A recliner's handset plugs into a socket that hangs on the actuator's harness; design its body. Datum: the hinge axis of a locking clip, which crosses the socket's centreline; x runs toward the leads. The five-pole insert is 16 mm in diameter and fills x −20 to 6.5, open at −20. Two leads, 3.8 mm thick and 4.8 mm apart, are soldered to its back and leave toward +x; they may be tugged with 50 N. The clip has 5.2 mm hinge holes in two cheeks, 1.5 mm thick and 22.2 mm apart inside, and its trough is 22.2 mm wide. The edge of its back lies 7.8 mm along the clip from the hinge and 11.1 to 12.6 mm out; stop it there when the clip is 75° open. It is handled by users, indoors. 100,000 a year.

Insert and leads are soldered first, so the body is moulded round them: PVC, injected in a mould parted along the axis. That locks the joints in without screws or a second shell.

The barrel is 21 mm in diameter, which puts 2.5 mm round the insert and lets the clip's trough close over it. Behind it, a tail of 10.6 mm runs to x 30.5 and holds the leads over 20 mm, with 1 mm between and outside them. Four rounded rings run round the tail. A wider collar stands between them and the barrel.

The clip turns on two 5 mm trunnions that end flush with its cheeks. Bosses of 8 mm at their roots stop 0.3 mm short of each cheek and keep it centred. A heel, 8 mm wide, rises where barrel and tail meet, at the angle of the open clip, so the edge of the clip's back lands flat on it at 75°.

The part in FreeCAD (millimetres):

```python
"""Socket body. Along X, with the clip's trunnions at the origin."""

import math
import FreeCAD as App
import Part
from FreeCAD import Vector

RIB_DRAFT = 0.5
CABLE_D = 3.8
CABLE_PITCH = 4.8
SOCKET_D = 21
SOCKET_MOUTH = -20
SOCKET_BACK = 10.5
SOCKET_TAIL = 30.5
RELIEF_D, RELIEF_RIB_D, RELIEF_RIBS, RELIEF_PITCH, TRUNNION_D = 10.6, 12.2, 4, 3.6, 5
DIN_INSERT = (16, 26.5)  # five-pole DIN 41524 socket
CLIP_BORE = 22.2
CLIP_WALL = 1.5
CLIP_BACK_FROM = 7.8
CLIP_SWING = 75
HEEL_WIDTH = 8

X_AXIS = Vector(1, 0, 0)


def polar(radius, degrees, centre=(0, 0)):
    return centre[0] + radius * math.cos(math.radians(degrees)), centre[1] + radius * math.sin(math.radians(degrees))


def rounded(before, corner, after, radius):
    """The start, middle and end of the arc that rounds a corner."""
    a = (before - corner).normalize()
    b = (after - corner).normalize()
    half = a.getAngle(b) / 2
    reach = radius / math.tan(half)
    middle = corner + (a + b).normalize() * (radius / math.sin(half) - radius)
    return corner + a * reach, middle, corner + b * reach


def turned(wire):
    """The solid of a profile in the XY plane, revolved about X."""
    return Part.Face(wire).revolve(Vector(0, 0, 0), X_AXIS, 360)


def centred_cylinder(radius, height):
    return Part.makeCylinder(radius, height, Vector(0, 0, -height / 2))


r, neck = SOCKET_D / 2, RELIEF_D / 2

front = Vector(SOCKET_MOUTH, 0, 0)
back = Vector(SOCKET_BACK + 0.6, 0, 0)
back_rim = Vector(SOCKET_BACK, r, 0)
mouth_rim = Vector(SOCKET_MOUTH + 0.2, r, 0)
lip = Vector(SOCKET_MOUTH, DIN_INSERT[0] / 2, 0)
back_arc = rounded(back, back_rim, mouth_rim, 0.8)
mouth_arc = rounded(back_rim, mouth_rim, lip, 0.8)
barrel = turned(Part.Wire([
    Part.LineSegment(front, back).toShape(),
    Part.LineSegment(back, back_arc[0]).toShape(),
    Part.Arc(*back_arc).toShape(),
    Part.LineSegment(back_arc[2], mouth_arc[0]).toShape(),
    Part.Arc(*mouth_arc).toShape(),
    Part.LineSegment(mouth_arc[2], lip).toShape(),
    Part.LineSegment(lip, front).toShape(),
]))

tail = Part.makeCylinder(neck, SOCKET_TAIL - SOCKET_BACK, Vector(SOCKET_BACK, 0, 0), X_AXIS)

collar_x, collar_y, collar_height = SOCKET_BACK + 3.2, neck - 0.5, r - neck
foot = 1.7 / 2
crest = foot - collar_height / math.tan(math.radians(86))
collar = turned(Part.makePolygon([
    Vector(collar_x - foot, collar_y, 0),
    Vector(collar_x + foot, collar_y, 0),
    Vector(collar_x + crest, collar_y + collar_height, 0),
    Vector(collar_x - crest, collar_y + collar_height, 0),
    Vector(collar_x - foot, collar_y, 0),
]))

ribs = [
    Part.makeTorus(RELIEF_RIB_D / 2 - 1, 1, Vector(SOCKET_TAIL - 1.6 - k * RELIEF_PITCH, 0, 0), X_AXIS)
    for k in range(RELIEF_RIBS)
]

# the open clip's back stops on the heel
toe, tip = [polar(reach, 270 + CLIP_SWING, polar(CLIP_BACK_FROM, 180 + CLIP_SWING)) for reach in (8, 16)]


def heel_section(z):
    """The heel's outline at height z, narrowed by the draft."""
    inset = abs(z) * math.tan(math.radians(RIB_DRAFT))
    slope = math.radians(CLIP_SWING - 90)
    x0, x1 = toe[0] + inset, tip[0] - inset
    y0, y1 = [toe[1] + (x - toe[0]) * math.tan(slope) + inset / math.cos(slope) for x in (x0, x1)]
    top = 1 - neck - inset
    return Part.makePolygon([Vector(x0, y0, z), Vector(x1, y1, z), Vector(x1, top, z), Vector(x0, top, z), Vector(x0, y0, z)])


heels = [Part.makeLoft([heel_section(0), heel_section(side * HEEL_WIDTH / 2)], True, True) for side in (1, -1)]

boss = centred_cylinder(TRUNNION_D / 2 + 1.5, CLIP_BORE - 0.6)
trunnion = centred_cylinder(TRUNNION_D / 2, CLIP_BORE + 2 * CLIP_WALL)
trunnion = trunnion.makeChamfer(0.6, [e for e in trunnion.Edges if isinstance(e.Curve, Part.Circle)])

body = barrel.multiFuse([tail, collar] + ribs + heels + [boss, trunnion]).removeSplitter()

body = body.cut(Part.makeCylinder(DIN_INSERT[0] / 2, DIN_INSERT[1], Vector(SOCKET_MOUTH, 0, 0), X_AXIS))
for y in (CABLE_PITCH / 2, -CABLE_PITCH / 2):
    body = body.cut(Part.makeCylinder(CABLE_D / 2, SOCKET_TAIL, Vector(0, y, 0), X_AXIS))

result = body.removeSplitter()
Part.show(result)
```
